To thread new tape, an operator lifts a spring-loaded arm with a small hand lever and needs both hands free afterwards. The part between lever and arm is to be designed.

- It turns on an 8 mm shoulder screw, 30 mm long, whose shoulder starts at the face of a fixed post. A 0.5 mm wave washer goes under the screw's head.
- The arm's flat push face stands 10 mm from the screw's axis when the arm is down. It covers the first 12 mm from the post.
- With the arm down, the part must not touch it, or the arm loses pressure.
- Half a turn of the lever must push the face at least 6 mm. The face then leans by about 12 degrees and pushes back with about 100 N.
- The arm must stay up by itself.
- The lever is a 7 mm rod with an M5 end, and must swing in front of the arm.
- 24 a year.

A plain round cam on an off-centre bore gives the lift and can be turned from bar. I take 26 mm diameter with the bore 4 mm off centre. Toward the arm it reaches 13 - 4 = 9 mm with the arm down, so 1 mm stays clear. After half a turn it reaches 17 mm and has pushed the face 7 mm.

In that position the widest point faces the arm, and the push passes within about 1 mm of the pivot. It can hardly turn the cam back, and friction under the washer and at the rim holds it.

The length is 29.3 mm, so that cam and washer fill the 30 mm shoulder with 0.2 mm to spare. The lever's M5 thread sits 24.8 mm from the post, which carries the rod about 9 mm in front of the arm.

Free-cutting steel turns cleanly and stands the rubbing of an occasional lift. The bore is reamed in a jig that sets the offset.

CAD program (OpenSCAD, mm):

```openscad
// Lift cam, about the axis of its rim, with z = 0 at the post. The screw's axis is at x = 4, and +x points to the arm when it is down.

$fn = 96;

LEAD_IN = 0.5;
CAM_D = 26;
CAM_THROW = 4;
CAM_L = 29.3;
HANDLE_ANGLE = 150;

eps = 0.01;

// A cylinder about z with a lead-in on each edge.
module turned(d, l) {
    rotate_extrude()
        polygon([
            [0, 0],
            [d / 2 - LEAD_IN, 0],
            [d / 2, LEAD_IN],
            [d / 2, l - LEAD_IN],
            [d / 2 - LEAD_IN, l],
            [0, l]
        ]);
}

difference() {
    turned(CAM_D, CAM_L);

    // screw
    translate([CAM_THROW, 0, -eps])
        cylinder(d = 8, h = CAM_L + 2 * eps);

    // handle
    rotate([0, 0, HANDLE_ANGLE])
        translate([CAM_D / 2 - 9, 0, CAM_L - 4.5])
            rotate([0, 90, 0])
                cylinder(d = 5, h = CAM_D / 2 + 9);
}
```
